We need the piece that closes each side of a mobile robot's base and takes sideways knocks. Measure from its own middle. Two cross bars, 20 mm wide, pass beneath it at 85 mm either way; each is held by one M4 bolt from above. The cross bars end flush with this piece's outer face. That face also carries a glued foam pad 140 mm long, centred on the middle, and needs at least 15 mm of height for the glue.

A bump puts 250 N on the pad, pushing inward. To stay inside the contest's size gauge, nothing may reach more than 97 mm from the middle. Indoor use, assembly with hand tools, no welding. Four a year.

This is a short beam on two bolts 170 mm apart, with a flat outer face for glue. I saw it from 20 x 20 x 1.5 mm 6063-T6 tube and drill it in a jig; four a year justify nothing more.

The bump gives 250 × 0.17/4 = 10.6 N m at mid-span. The section modulus is 637 mm³, so the stress is only 17 MPa. The 20 mm face gives the glue more than the 15 mm it needs.

The tube is 190 mm long: 10 mm beyond each bolt, which brings its ends flush with the cross bars' outer sides and 2 mm inside the limit. Each bolt hole is 4.5 mm through both walls. The upper wall is opened to 6.1 mm, so a crush sleeve can drop in and stand on the lower wall. The bolt then clamps through metal and does not dent the tube.

The model, in CadQuery:

```python
"""End bar. x runs along it from the centre of the robot's base, so the bar's own middle lies at x = 220; z is up."""

import math
import cadquery as cq

SIDES = (-1, 1)

TUBE, TUBE_WALL = 20, 1.5
CLEAR = 4.5  # M4
OVERHANG = 10  # a tube's end beyond its last bolt
CRUSH_TUBE = 6  # outside of the crush sleeves for M4
CRUSH_HOLE = CRUSH_TUBE + 0.1
WHEEL_CIRCLE = 440
MODULE_Y = WHEEL_CIRCLE * math.sin(math.radians(30))
MODULE_BOLT_Y = 85
REAR_BAR_Y = [MODULE_Y + s * MODULE_BOLT_Y for s in SIDES]
FRAME_BACK = REAR_BAR_Y[1] + TUBE / 2

START = REAR_BAR_Y[0] - OVERHANG
BOLTS = [(x, 0) for x in REAR_BAR_Y]

# Square tube along x
tube = (
    cq.Workplane("YZ", origin=(START, 0, 0))
    .rect(TUBE, TUBE)
    .rect(TUBE - 2 * TUBE_WALL, TUBE - 2 * TUBE_WALL)
    .extrude(FRAME_BACK - START)
)

# Bolt holes through the tube; the wall on the +z side is opened for a crush sleeve.
bolt_holes = cq.Workplane("XY").pushPoints(BOLTS).circle(CLEAR / 2).extrude(TUBE, both=True)
sleeve_holes = cq.Workplane("XY").pushPoints(BOLTS).circle(CRUSH_HOLE / 2).extrude(TUBE)

result = tube.cut(bolt_holes).cut(sleeve_holes)
```
